A load port turns its carrier by 180° so that the operator can open it. We need the driven pulley under the turntable, which must also stop the turn mechanically about 1° past each end.

Take z 0 at the lower face of the spindle's bearing, z up.

- Spindle: 30 mm across, down to z −22, with a flat 0.5 mm deep up to z −2. Leads hang out of its bore.
- The bearing's turning inner ring is 38 mm across; the housing beside it stands still at z 0.
- Belt: HTD 3M, 9 mm wide, z −21 to −12, from a flanged 16-tooth pinion 71.5 mm away. The ratio is 5:1.
- Two fixed lugs hang from the housing to z −9, at opposite sides of the axis, 32 to 48 mm out. Their stop faces lie 5.5 mm off the line through the axis, both on the same side. At each end of the turn the spindle's flat faces along this line; on the way it sweeps the side where the lugs lie.
- A fixed deck lies at z −28.

The peak torque at the spindle is 2.7 N m. Eighty a year, for a cleanroom.

Five times 16 gives 80 teeth and a rim of 75.6 mm. The pulley is turned and milled from aluminium 6061-T6 and anodised. The rim is 11 mm wide, so the belt has 1 mm to spare at each side, and it passes 2 mm under the lugs.

Above the rim the hub carries the stop: a dog 10 mm wide that reaches 36 mm out. Its flank stands 0.5 mm off the lug at each end of the turn, which is 0.5 / 34 rad, or just under 1°. It meets the lug about 34 mm from the axis, so peak torque presses with 2.7 / 0.034 = 79 N. Fillets of 4.5 mm join it to the hub.

Hub and dog end 2 mm under the housing. Only a 36 mm collar goes on to the bearing, where it touches the inner ring alone.

An M4 set screw bears on the spindle's flat. It sits above the rim, clear of the belt, and the 46 mm hub takes its full 8 mm.

The part in CadQuery (millimetres):

```python
"""Turn pulley. Heights count from the floor: the brief's z 0, the bearing's lower face, is z 700 here."""

import math
import cadquery as cq

SEAT_PRESS = 0.01
BEARING_6006_BORE = 30
LEAD_IN = 0.5  # chamfer at the bore's upper end
BELT_W = 9
HTD = 3


def pulley_d(teeth, pitch=HTD):
    """Over the teeth: the belt's cords lie 0.127 pitches further out."""
    return round(teeth * pitch / math.pi - 0.254 * pitch, 2)


def journal(bearing_bore):
    return bearing_bore + SEAT_PRESS


SADDLE_ZS = (700, 712)
TURN_TEETH = (80, 16)
TURN_BELT_Z = 679
DOG_W = 10
DOG_R = 36
TURN_SET_SCREW_D = 4
TURN_SET_SCREW_Z = 694


def belt_grooves(teeth, zs, pitch=HTD):
    """Round-bottomed, for a toothed belt."""
    root, half = pulley_d(teeth, pitch) / 2 - 0.4 * pitch, 0.3 * pitch
    groove = (
        cq.Workplane("XY")
        .box(pitch, 2 * half, zs[1] - zs[0], centered=(False, True, False))
        .edges("|Z and <X")
        .fillet(half - 0.05)
        .val()
    )
    return (
        cq.Workplane("XY", origin=(0, 0, zs[0]))
        .polarArray(root, 0, 360, teeth)
        .eachpoint(lambda loc: groove.moved(loc), useLocalCoordinates=True)
    )


low, r = TURN_BELT_Z - 1, journal(BEARING_6006_BORE) / 2
base = cq.Workplane("XY", origin=(0, 0, low))

rim = (
    base.circle(pulley_d(TURN_TEETH[0]) / 2)
    .extrude(BELT_W + 2)
    .cut(belt_grooves(TURN_TEETH[0], (low, low + BELT_W + 2)))
)

# hub and dog
hub_h = SADDLE_ZS[0] - 2 - low
dog = base.center(-DOG_R / 2, 0).rect(DOG_R, DOG_W).extrude(hub_h)
hub = (
    cq.Workplane("XY", origin=(0, 0, low))
    .circle(23)
    .extrude(hub_h)
    .union(dog)
    .edges("|Z")
    .edges(cq.selectors.BoxSelector((-23, -DOG_W, low), (-22, DOG_W, SADDLE_ZS[0])))
    .fillet(4.5)
)

collar = cq.Workplane("XY", origin=(0, 0, low)).circle(r + 3).extrude(SADDLE_ZS[0] - low)

pulley = (
    rim.union(hub)
    .union(collar)
    .faces(">Z")
    .workplane(origin=(0, 0, SADDLE_ZS[0]))
    .hole(2 * r + 0.02)
    .faces(">Z")
    .edges(cq.selectors.RadiusNthSelector(0))
    .chamfer(LEAD_IN)
)

set_screw_bore = (
    cq.Workplane("YZ", origin=(0, 0, TURN_SET_SCREW_Z))
    .circle(TURN_SET_SCREW_D / 2)
    .extrude(24)
)

result = pulley.cut(set_screw_bore)
```
